The spring balancer of a welding robot is a 300 mm iron can with a 100 mm opening in its back. This part closes the opening against dust and holds a guide bar on the can's axis. The can offers a turned face round the opening and four tapped M8 holes, 18 mm deep, on a 130 mm circle. The bar has an M12 thread 10 mm long, then a neck 4 mm long and a 20 mm shoulder, and points into the can. A sliding rod may push it sideways with about 100 N, 190 mm in from its shoulder; the springs don't load it. Inside, a piston comes to within 25 mm of the can's back face while the rod is pinned to the robot's arm. Unpinned, the springs press it onto the can's inner wall, and its middle then lies 17 mm from that face. The part comes off for service. Needed: 1,500 a year.

Everything here is round and shares one axis, so the cap is turned from a sawn bar of mild steel, then drilled, tapped and painted on the outside only: a coat on the spigot would take up its play.

Its spigot, 99.94 mm in the 100 mm opening, centres the bar. It reaches 16 mm in, which leaves 9 mm to the piston, but only 1 mm when the rod is unpinned, so it must not be longer. With the 12 mm flange that makes 28 mm of depth, enough for the bar's M12 hole to stay blind, so no dirt gets in along the thread.

The flange is 160 mm across. Its four screw heads are sunk 8 mm, flush with the back, and keep 4 mm of steel under them. That is ample: 100 N at 190 mm is only 19 N·m, spread over a 130 mm circle.

CAD program (build123d, mm):

```python
"""Can cap. z runs along the can's axis, into the can; the can's back face lies at z = -195."""

from math import cos, radians, sin, tan
from typing import NamedTuple
from build123d import *

FACING_RIGHT = Plane.XZ.location
OVER = Rot(180, 0, 0)


def up(z):
    return Pos(0, 0, z)


def down(z):
    return Pos(0, 0, z) * OVER


def polar(radius, angle, about=(0, 0)):
    return about[0] + radius * cos(radians(angle)), about[1] + radius * sin(radians(angle))


def on_circle(d, angles, about=(0, 0)):
    return tuple(polar(d / 2, angle, about) for angle in angles)


def circle_of(count, d, first=0):
    return on_circle(d, [first + k * 360 / count for k in range(count)])


CENTRE = ((0, 0),)
PITCH = {3: 0.5, 4: 0.7, 5: 0.8, 6: 1, 8: 1.25, 10: 1.5, 12: 1.75, 14: 1.5, 16: 2, 20: 2.5, 33: 2, 36: 2}
TAP_DRILL = {3: 2.5, 4: 3.3, 5: 4.2, 6: 5, 8: 6.8, 10: 8.5, 12: 10.2, 14: 12.5, 16: 14, 20: 17.5, 33: 31, 36: 34}
CLEARANCE = {3: 3.2, 4: 4.5, 5: 5.5, 6: 6.6, 8: 9, 10: 11, 12: 13.5, 16: 17.5, 20: 22}
CAP_HEAD = {3: (5.5, 2.5), 4: (7, 3), 5: (8.5, 4), 6: (10, 5), 8: (13, 6), 10: (16, 8), 12: (18, 10), 16: (24, 14), 20: (30, 17)}  # ISO 4762: head, key
WASHER = {6: (6.4, 12, 1.6), 8: (8.4, 16, 1.6), 10: (10.5, 20, 2), 12: (13, 24, 2.5)}  # ISO 7089, 300 HV: bore, outside, thickness
STOCK = 3  # left on cast faces that are machined
LEAD = 0.8  # lead-in of seats and spigots
PLAY = 0.06  # comes off a spigot or a shaft that slides in


class Holes(NamedTuple):
    """Drilled from a face whose z points out of the metal."""

    face: Location
    points: tuple
    d: float
    depth: float
    tap: float = 0
    tap_depth: float = 0
    flat: bool = False
    reamed: bool = False
    fine: float = 0

    @property
    def pitch(self):
        return self.fine or PITCH[self.tap]


class Seat(NamedTuple):
    """Milled out above a floor: round, d across, from a cast hole or round a boss that stays."""

    floor: Location
    d: float
    height: float
    hole: float = 0
    boss: float = 0
    fit: bool = False


class Pad(NamedTuple):
    """Milled flat above a floor: a rectangle."""

    floor: Location
    width: float
    length: float
    height: float = STOCK


def tapped(face, points, d, length, through=False):
    return Holes(face, points, TAP_DRILL[d], length + (0 if through else 3 * PITCH[d]), d, length, flat=through)


class Bolts(NamedTuple):
    """Cap screws across a joint face whose z points to their heads; sunk: the depth of their counterbores. On aluminium and copper they have washers."""

    face: Location
    points: tuple
    d: int
    length: float
    grip: float
    sunk: float = 0
    washers: bool = False

    @property
    def under_head(self):
        return self.grip + (WASHER[self.d][2] if self.washers else 0)

    def on(self, place):
        return self._replace(face=place * self.face)

    def taps(self, through=0):
        return tapped(self.face, self.points, self.d, through or self.length - self.under_head + 2 * PITCH[self.d], bool(through))

    def holes(self):
        sinks = [Holes(self.face * up(self.grip + self.sunk), self.points, (WASHER[self.d][1] if self.washers else CAP_HEAD[self.d][0]) + 1, self.sunk, flat=True)] if self.sunk else []
        return sinks + ([Holes(self.face * up(self.grip), self.points, CLEARANCE[self.d], self.grip + 0.5)] if self.grip else [])

    def places(self):
        return [self.face * Pos(u, v, self.under_head) for u, v in self.points]


CAN_BACK = -195
CAP_BOLTS = Bolts(down(CAN_BACK), circle_of(4, 130, 45), 8, 16, 4, 8)


def outline(*corners):
    """A sketch through corners (u, v); a third number rounds a corner or, if negative, chamfers it."""
    points, cuts = [Vector(c[0], c[1]) for c in corners], []
    for k, corner in enumerate(corners):
        here, size = points[k], corner[2] if len(corner) > 2 else 0
        before, after = (points[k - 1] - here).normalized(), (points[(k + 1) % len(points)] - here).normalized()
        half = radians(before.get_angle(after)) / 2
        reach = size / tan(half) if size > 0 else -size
        middle = here + (before + after).normalized() * (size / sin(half) - size) if size > 0 else None
        cuts.append((here + before * reach, middle, here + after * reach))
    edges = []
    for (start, middle, end), following in zip(cuts, cuts[1:] + cuts[:1]):
        if (end - start).length > 1e-6:
            edges.append(Edge.make_line(start, end) if middle is None else Edge.make_three_point_arc(start, middle, end))
        if (following[0] - end).length > 1e-6:
            edges.append(Edge.make_line(end, following[0]))
    face = Face(Wire(edges))
    return face if face.normal_at().Z > 0 else -face


def oblong(u0, u1, v0, v1, corner=0):
    return outline((u0, v0, corner), (u1, v0, corner), (u1, v1, corner), (u0, v1, corner))


def centred(width, height, corner=0):
    return oblong(-width / 2, width / 2, -height / 2, height / 2, corner)


def stepped(start, *steps, bore=0, lead=LEAD):
    """The section (diameter, z) of a stepped shaft or sleeve with chamfered ends."""
    corners, z = [], start
    for d, end in steps:
        corners += [(d, z), (d, end)]
        z = end
    inner = -lead if bore else 0
    return [(bore, start, inner), (*corners[0], -lead), *corners[1:-1], (*corners[-1], -lead), (bore, z, inner)]


def turned(section, place=Location(), mode=Mode.ADD):
    """Revolves a section of corners (diameter, z) about the z of place."""
    with BuildPart(mode=Mode.PRIVATE) as body:
        revolve(FACING_RIGHT * outline(*[(c[0] / 2, *c[1:]) for c in section]), Axis.Z)
    add(place * body.part, mode=mode)


def slab(sketch, start, end, place=Location(), edge=0, draft=0, mode=Mode.ADD):
    """Extrudes a sketch along the z of place. edge rounds both rims, or with draft the far one."""
    with BuildPart(mode=Mode.PRIVATE) as body:
        extrude(up(start) * sketch, end - start, taper=draft)
        if edge:
            rims = body.faces().filter_by(Plane.XY).sort_by(Axis.Z)
            fillet(rims[-1].edges() + ([] if draft else rims[0].edges()), edge)
    add(place * body.part, mode=mode)


def cutters(f):
    """What a seat, a pad or a set of holes takes away."""
    with BuildPart(mode=Mode.PRIVATE) as cutter:
        if isinstance(f, Pad):
            slab(centred(f.width, f.length, 10), 0, f.height)
        elif isinstance(f, Seat):
            outer = [(f.d, f.height - LEAD), (f.d + 2 * LEAD, f.height)] if f.fit and not f.boss else [(f.d, f.height)]
            inner = [(f.boss - 2 * LEAD, f.height), (f.boss, f.height - LEAD)] if f.fit and f.boss else [(f.boss, f.height)]
            turned([(f.boss, 0), (f.d, 0), *outer, *inner])
        else:
            mouth = [(f.tap, 0), (f.tap, -f.tap_depth), (f.d, -f.tap_depth)] if f.tap else [(f.d, 0)]
            turned(list(dict.fromkeys([(0, 0), *mouth, (f.d, -f.depth), (0, -f.depth - (0 if f.flat else 0.3 * f.d))])))
    return [f.face * Pos(u, v) * cutter.part for u, v in f.points] if isinstance(f, Holes) else [f.floor * cutter.part]


def machine(*features):
    """Cuts the seats and pads, then the holes."""
    for kinds in ((Seat, Pad), Holes):
        if tools := [tool for f in features if isinstance(f, kinds) for tool in cutters(f)]:
            add(tools, mode=Mode.SUBTRACT)


CAP_INSIDE = CAN_BACK + 16
CAN_CAP = stepped(CAN_BACK - 12, (160, CAN_BACK), (100 - PLAY, CAP_INSIDE), lead=2)
GUIDE_TAP = tapped(up(CAP_INSIDE), CENTRE, 12, 16)

with BuildPart() as cap:
    turned(CAN_CAP)
    machine(*CAP_BOLTS.holes(), GUIDE_TAP)

result = cap.part
```
